- Platform between a robot's base and cabinet; carries electronics above, scanners and lights below. Datum: its centre, x across.
- Rests on a 260 × 300 mm frame, M6 threads (±97, ±117).
- Cabinet posts, M8 screws from below: (±190, ±230), 250 N each, 500 N worst.
- Panel posts, M6 screws from below: (±128, ±333), (±258, ±333). Panels enclose x ±273, y ±348.
- Hung below by M4 screws from underneath: (±70, ±305), (±230, ±170), (±230, ±85), (±231, ±24). Hung scanners, M4 screws from above: (±22, ±225).
- On top, M4: (±83, ±270), (−243, ±51), earth (110, 0). Boards, M3: (−178 ±60.5, −140 ±30.5), (−168 ±45.5, 140 ±30.5).
- Cables: 100 × 120 mm bundle at centre; plugs through 25 mm at (±190, ±56) and 55 × 15 mm at (0, ±166), edges guarded.
- 60 a year.

Nearly everything here screws to one flat sheet from both sides, so thread depth and stiffness count most. I choose 6 mm 6061-T6, laser-cut: it is light, taps well and needs no bends.

The cabinet posts stand √(60² + 80²) = 100 mm beyond the frame's corners. At 500 N, a strip 150 mm wide sees 50,000 N·mm on 900 mm³, or 56 MPa. That leaves ample margin in T6.

The outline is 545 × 695 mm, half a millimetre inside the panels all round. Small units get M4 and M3 threads in the deck itself, drilled and tapped in a jig, so no nuts can fall into the electronics. Screws that pass through to posts, frame or hung scanners get clearance holes.

A 120 × 140 mm window with 20 mm corners takes the cable bundle. Four 30 mm holes and two 64 × 22 mm slots pass the outer leads and their plugs, with room for rubber edging. The window lies inside the frame's outline, away from the bending at the posts.

The part in CadQuery (millimetres):

```python
"""Deck. The origin is the centre of its underside; x runs to the robot's left, y to its rear and z up."""

import cadquery as cq

BOTH = (1, -1)  # left then right, or rear then front
ENDS = (-1, 1)  # front then rear
CLEAR = {3: 3.4, 4: 4.5, 5: 5.5, 6: 6.6, 8: 9.0}
HALF_W = 275
HALF_L = 350
DECK_SCREWS = [(s * 97, e * 117) for e in ENDS for s in BOTH]
BOARD_INSET = 4.5
SIGNAL_SIZE = (100, 70)
SUPPLY_SIZE = (130, 70)
DECK_T = 6
BAND_T = 2
POST_W = 30
POST_X = HALF_W - BAND_T - POST_W / 2
POST_Y = HALF_L - BAND_T - POST_W / 2
POST_MID_X = 128
STRIP_INSET = 20
STRIP_T = 10
CARRIER_X, CARRIER_Y = HALF_W - STRIP_INSET - STRIP_T, HALF_L - STRIP_INSET - STRIP_T
CARRIER_SCREWS = [(s * x, y) for s in BOTH for x, y in ((70, 15 - CARRIER_Y), (CARRIER_X - 15, -170), (CARRIER_X - 15, -85))]
LIDAR_SCREW = 22
SIDE_SCREW = (231, 24)
NAV_LIDAR_Y = 225
DECK_WINDOW = (120, 140)
DECK_SIDE_HOLE = (190, 56)
DECK_NAV_Y = 166
DECK_NAV_SLOT = (64, 22)
DECK_HOLE_D = 30
BUFFERS = [(s * 190, e * 230) for e in ENDS for s in BOTH]
UNIT_Y = 270
UNIT_EAR = 83
SUPPLY_AT = (-178, -140)
SIGNAL_AT = (-168, 140)
COUPLER_EAR = 51
DECK_EARTH = (110, 0)
HARNESS_X = -243


def rounded_plate(width, length, radius):
    return cq.Workplane("XY").box(width, length, DECK_T, centered=(True, True, False)).edges("|Z").fillet(radius)


def corners(size, inset):
    return [(s * (size[0] / 2 - inset), e * (size[1] / 2 - inset)) for e in ENDS for s in BOTH]


BAND_POSTS = [(s * x, e * POST_Y) for x in (POST_X, POST_MID_X) for e in ENDS for s in BOTH]
CARRIER_HOLES = [(e * x, e * y) for e in BOTH for x, y in CARRIER_SCREWS]
SIDE_BRACKET_HOLES = [(s * SIDE_SCREW[0], e * SIDE_SCREW[1]) for s in BOTH for e in ENDS]
NAV_LIDAR_HOLES = [(s * LIDAR_SCREW, e * NAV_LIDAR_Y) for e in ENDS for s in BOTH]
UNIT_HOLES = [*[(s * UNIT_EAR, e * UNIT_Y) for e in ENDS for s in BOTH], *[(HARNESS_X, e * COUPLER_EAR) for e in ENDS]]
DECK_STANDOFFS = [(at[0] + x, at[1] + y) for at, size in ((SUPPLY_AT, SUPPLY_SIZE), (SIGNAL_AT, SIGNAL_SIZE)) for x, y in corners(size, BOARD_INSET)]


def make_deck():
    deck = rounded_plate(2 * (HALF_W - BAND_T) - 1, 2 * (HALF_L - BAND_T) - 1, 1)
    deck = deck.cut(rounded_plate(*DECK_WINDOW, 20))
    for e in ENDS:
        deck = deck.cut(rounded_plate(*DECK_NAV_SLOT, 8).translate((0, e * DECK_NAV_Y, 0)))
    return (
        deck.faces(">Z")
        .workplane(origin=(0, 0, 0))
        .pushPoints([(s * DECK_SIDE_HOLE[0], e * DECK_SIDE_HOLE[1]) for s in BOTH for e in ENDS])
        .hole(DECK_HOLE_D)
        .pushPoints(BUFFERS)
        .hole(CLEAR[8])
        .pushPoints(DECK_SCREWS + BAND_POSTS)
        .hole(CLEAR[6])
        .pushPoints(NAV_LIDAR_HOLES)
        .hole(CLEAR[4])
        .pushPoints(CARRIER_HOLES + SIDE_BRACKET_HOLES + UNIT_HOLES + [DECK_EARTH])
        .hole(4)
        .pushPoints(DECK_STANDOFFS)
        .hole(3)
    )


result = make_deck()
```
